Two of these links, one on each side of a clamp's linkage, tie its moving top bolt to the fixed frame. The pivots are 89 mm apart. The lower eye turns on a hardened journal of 18.95 mm diameter with 10.3 mm of length; the upper holds a pressed bush of 19.04 mm outside diameter and 10 mm length. Each link pulls with 17 kN when the clamp is locked. The eyes' inner faces run 13 mm from the clamp's centre plane. When the clamp opens, a pin head reaching 13.5 mm from that plane passes beside the link between its eyes. At 1,500 clamps, 3,000 links are needed a year.

The pin head reaches 0.5 mm past the plane of the eyes' inner faces, so the link has to be thinner between its eyes. I give it 10 mm bosses and a 7 mm web, which leaves 1 mm beside the head.

That stepped shape suits drop forging, and 3,000 a year justify the dies. The steel is 42CrMo4, quenched and tempered. The dies need 7° of draft; the bosses are forged 1 mm high on each side and faced to size.

The web narrows to 18.5 mm at the waist, about 124 mm² of section, so 17 kN gives 137 MPa. The bosses are 28 mm across round 19 mm eyes, where the stress is about 210 MPa. Both eyes have the same bore and the link is symmetrical, so one piece serves either side and either way up.

The part in OpenSCAD (millimetres):

```openscad
// Side link.

$fn = 96;

SIDE_LINK_L = 89;
BOSS_D = 28;
BOSS_T = 10;
WEB_T = 7;
WAIST_W = 18.5;
WEB_END_W = 27;
DRAFT = 7;
FORGE_R = 1.5;
BOSS_R = 2.5;
BOSS_STOCK = 1;  // the bosses are forged high, and faced
SIDE_EYE_D = 19;

eye = SIDE_LINK_L / 2;
boss_h = BOSS_T / 2 + BOSS_STOCK;
waist_sag = (WEB_END_W - WAIST_W) / 2;
waist_r = (eye * eye + waist_sag * waist_sag) / (2 * waist_sag);
arc_steps = 16;
eps = 0.01;

// Upper half of a forged side: drafted from x at z = 0, rounded by r into the top at h
function forged_edge(x, h, r) = [
    for (i = [0 : arc_steps])
        let (a = DRAFT + i * (90 - DRAFT) / arc_steps)
        [x - (h - r) * tan(DRAFT) - r / cos(DRAFT) + r * cos(a), h - r + r * sin(a)]
];

// Whole side, from -h up to h, with the parting line at z = 0
function forged_side(x, h, r) =
    let (upper = forged_edge(x, h, r))
    concat(
        [for (i = [arc_steps : -1 : 0]) [upper[i][0], -upper[i][1]]],
        [[x, 0]],
        upper
    );

// Stock bounded by the hollow side of the web at +y
module waist_side() {
    h = WEB_T / 2;
    outer_r = waist_r + 2 * WEB_END_W;
    translate([0, WAIST_W / 2 + waist_r, 0])
        rotate([0, 0, -105])
            rotate_extrude(angle = 30, $fn = 720)
                polygon(concat(
                    [for (p = forged_side(0, h, FORGE_R)) [waist_r - p[0], p[1]]],
                    [[outer_r, h], [outer_r, -h]]
                ));
}

module web() {
    intersection() {
        waist_side();
        mirror([0, 1, 0]) waist_side();
        cube([SIDE_LINK_L, 2 * BOSS_D, BOSS_T], center = true);
    }
}

module boss() {
    rotate_extrude()
        polygon(concat(
            [[0, -boss_h]],
            forged_side(BOSS_D / 2, boss_h, BOSS_R),
            [[0, boss_h]]
        ));
}

module side_link_forging() {
    web();
    for (x = [-eye, eye])
        translate([x, 0, 0]) boss();
}

difference() {
    intersection() {
        side_link_forging();
        cube([2 * SIDE_LINK_L, 2 * BOSS_D, BOSS_T], center = true);
    }
    for (x = [-eye, eye])
        translate([x, 0, 0])
            cylinder(d = SIDE_EYE_D, h = BOSS_T + 2 * eps, center = true);
}
```
